The drive wheel of a small indoor vehicle sits on a keyed shaft. This cap holds the wheel's hub on the shaft endwise, and is the part of the wheel that people see.

- Datum: the hub's outer end face, on the shaft's axis.
- Hub: Ø28, bore 16 with a 0.5 chamfer at its mouth. Its other end stands against a shoulder of the shaft.
- Shaft: ends 2 mm inside the bore, with an M6 thread 16 deep in its end.
- Wheel: its web lies flush with the hub's end face and is flat out to Ø98.
- Nothing may stand further out than the tyre, 8 mm from the datum.
- Side force on the tyre in a turn: up to 120 N. The key takes the torque.
- 400 a year; dry halls.

One M6 screw on the axis can clamp the hub against the shaft's shoulder if the cap bears on the hub and not on the shaft. The shaft ends 2 mm inside the bore, so I give the cap a pilot only 1.5 mm long. It leaves 0.5 mm free, and all of the screw's force goes into the hub and the wheel screwed to it. The pilot is 15.9 mm in diameter and centres the cap in the bore.

The disc is 42 mm across and 5 mm thick. It covers the joint between hub and wheel by 7 mm all round and ends 3 mm short of the tyre's face. The screw's head is sunk flush, and the outer edge has a 1.5 mm chamfer. The side force of 120 N is little for an M6 screw.

It is turned from 6061 bar: the visible side first, then parted off, and the pilot in soft jaws. Anodising finishes it.

The part in build123d (millimetres):

```python
"""Hub cap."""

from build123d import *

CLEAR = {3: 3.4, 4: 4.5, 5: 5.5, 6: 6.6}  # clearance holes, ISO 273
SINK = 2.24  # countersink across, in screw diameters, ISO 10642
SHAFT_D = 16
CAP_D, CAP_T, CAP_EDGE, CAP_PILOT = 42, 5, 1.5, 1.5
UP = (Align.CENTER, Align.CENTER, Align.MIN)
DOWN = (Align.CENTER, Align.CENTER, Align.MAX)

with BuildPart() as cap:
    Cylinder(CAP_D / 2, CAP_T, align=UP)
    chamfer(cap.edges().group_by(Axis.Z)[-1], CAP_EDGE)
    Cylinder(SHAFT_D / 2 - 0.05, CAP_PILOT, align=DOWN)
    chamfer(cap.edges().group_by(Axis.Z)[0], 0.4)
    with Locations((0, 0, CAP_T)):
        CounterSinkHole(CLEAR[6] / 2, SINK * 6 / 2, counter_sink_angle=90)

result = cap.part
```
